A 1:12 sideboard needs its upper board, 3,000 a year, which closes the cupboard and holds the upper ends of the door hinges. Datum is the centre of the underside, x to the right, y to the rear. The board rests on the 7.2 mm shoulders of four posts at (±46, ±16), whose spigots are 2.9 mm across and 2.3 long. Two 4 mm sides, outer faces at x = ±35 and upright edges rounded to 0.7 mm, run from y = -8 to 18, and a 3 mm back has its rear face at y = 18; all three rise 1.5 mm above the underside, with a few tenths of scatter from sawing. At (±31.5, -10.5) a 0.8 mm pin rises 3 mm above the underside and must turn freely. A hand presses on the board with up to 10 N, and it is lowered onto all these pieces at once.

The height between the boards must come from the posts alone, or a long panel would hold the board off their shoulders and leave those joints open. So the housing for sides and back is 1.9 mm deep for panels that enter 1.5, and a panel sawn 0.3 mm long still does not lift the board.

It is cherry, 100 x 40 x 5 mm, routed from planed strip with the grain lengthwise. Strength does not set the 5 mm: 10 N midway between posts 92 mm apart gives 230 N mm, or 1.4 MPa in the full section. The pivot holes do, being 3.5 mm deep with 1.5 left above them. They are 0.9 mm wide, so the pins run free, and end 0.5 mm beyond the pins' tips. Six holes have to be found blind as the board comes down, so the sockets are countersunk to 4 mm and the pivot holes to 2. The upper edges are eased by 0.4 mm.

The model, in CadQuery:

```python
"""Top. It seats on the posts' shoulders; sides, back and pins have room above them."""

import cadquery as cq

WIDTH, DEPTH, BOARD_T = 100, 40, 5
BOARD_CORNER = 0.6
EASE = 0.4  # chamfer on the upper edges
FIT = 0.1  # room for glue
SAW_PLAY = 0.4  # room for the scatter of sawn lengths
CASE_W, SIDE_T = 70, 4
PANEL_T = 3  # the back
CASE_REAR = 18  # outer face of the back
HOUSING = 1.5  # how far the sides and the back enter
HOUSING_R = 0.8  # what the cutter leaves in the housing's corners
DOOR_T = 4
HINGE_GAP = 0.5  # to the front edge of the side
HINGE_X, HINGE_Y = 31.5, -10.5
PIN_L = 6.5
PIN_IN_DOOR = 3
PIN_RUN = 0.9
PIVOT_MOUTH = 2  # countersinks in the boards, which guide the pins in
POST_INSET = 4
SOCKET_D, SOCKET_MOUTH, SPIGOT_L = 3, 4, 2.3
END_PLAY = 0.2  # beyond the spigots
CASE_FRONT = HINGE_Y + DOOR_T / 2 + HINGE_GAP
INSIDE_W = CASE_W - 2 * SIDE_T
PIVOT_DEPTH = PIN_L - PIN_IN_DOOR
POST_X, POST_Y = WIDTH / 2 - POST_INSET, DEPTH / 2 - POST_INSET
CORNERS = [(-1, -1), (1, -1), (1, 1), (-1, 1)]
POSTS = [(i * POST_X, j * POST_Y) for i, j in CORNERS]
PIVOTS = [(-HINGE_X, HINGE_Y), (HINGE_X, HINGE_Y)]


def housing():
    """The U in which the sides and the back stand."""
    outer, inner = CASE_W / 2 + FIT, INSIDE_W / 2 - FIT
    front, rear = CASE_FRONT - FIT, CASE_REAR + FIT
    back_inside = CASE_REAR - PANEL_T - FIT
    points = [
        (-outer, front),
        (-inner, front),
        (-inner, back_inside),
        (inner, back_inside),
        (inner, front),
        (outer, front),
        (outer, rear),
        (-outer, rear),
        (-outer, front),
    ]
    return cq.Sketch().polygon(points).vertices("<Y or >Y").fillet(HOUSING_R)


def board(housing_depth, pin_hole):
    """The board upside down, with the face that takes the joints upward."""
    return (
        cq.Workplane("XY")
        .rect(WIDTH, DEPTH)
        .extrude(-BOARD_T)
        .edges("|Z")
        .fillet(BOARD_CORNER)
        .faces(">Z")
        .workplane(origin=(0, 0, 0))
        .placeSketch(housing())
        .cutBlind(-housing_depth)
        .pushPoints(POSTS)
        .cskHole(SOCKET_D, SOCKET_MOUTH, 90, SPIGOT_L + END_PLAY)
        .pushPoints(PIVOTS)
        .cskHole(pin_hole, PIVOT_MOUTH, 90, PIVOT_DEPTH)
    )


result = (
    board(HOUSING + SAW_PLAY, PIN_RUN)
    .rotate((0, 0, 0), (0, 1, 0), 180)
    .faces(">Z")
    .edges()
    .chamfer(EASE)
)
```
